- Holds an acrylic window in the tower or hatch of a 250 m submersible, and squeezes its gasket.
- The window is a cone that the sea presses into its seat. Its outer face is 178 mm across and flush with the seat's face.
- Seat: 220 mm outside, with twelve M6 threads, 16 mm deep, on a 200 mm circle, the first at 15°.
- Between ring and window lies a rubber gasket, 168 mm inside and 218 mm outside, 2 mm thick, to be squeezed to 1.5 mm.
- From inside, cabin air can push with 0.03 bar at most.
- The next window's centre is 253 mm away, and it faces 45° aside.
- Always in salt water; taken off to change a window.
- 16 a year.

At depth the sea holds the window, so this ring works only at the surface. Cabin air pushes the pane outward with 0.003 MPa × π × 89² = 75 N, which is little. What counts is an even squeeze on the gasket.

The ring is a flat annulus, cut with its holes from 6 mm stainless plate. That plate needs no paint under the screw heads. The twelve screws stand 52 mm apart, and 6 mm is stiff enough to press the rubber between them.

The inside is 168 mm, like the gasket's, so the ring laps the pane by 5 mm all round. The outside is 228 mm, which covers the seat's edge and leaves about 44 mm to the next ring. Holes of 6.6 mm let the screws find their threads. An M6 × 20 screw then has 12.5 mm in the seat.

The model, in OpenSCAD:

```openscad
// Viewport ring.

$fn = 360;

CLEARANCE_6 = 6.6;
VIEWPORT_BOLT_R = 100;
VIEWPORT_RING_T = 6;
eps = 0.1;

module polar(radius, count, start = 0)
    for (k = [0 : count - 1])
        rotate(start + 360 * k / count)
            translate([radius, 0, 0])
                children();

module annulus(outside, inside)
    difference() {
        circle(d = outside);
        circle(d = inside);
    }

difference() {
    linear_extrude(VIEWPORT_RING_T)
        annulus(228, 168);

    polar(VIEWPORT_BOLT_R, 12, 15)
        translate([0, 0, -eps])
            cylinder(d = CLEARANCE_6, h = VIEWPORT_RING_T + 2 * eps);
}
```
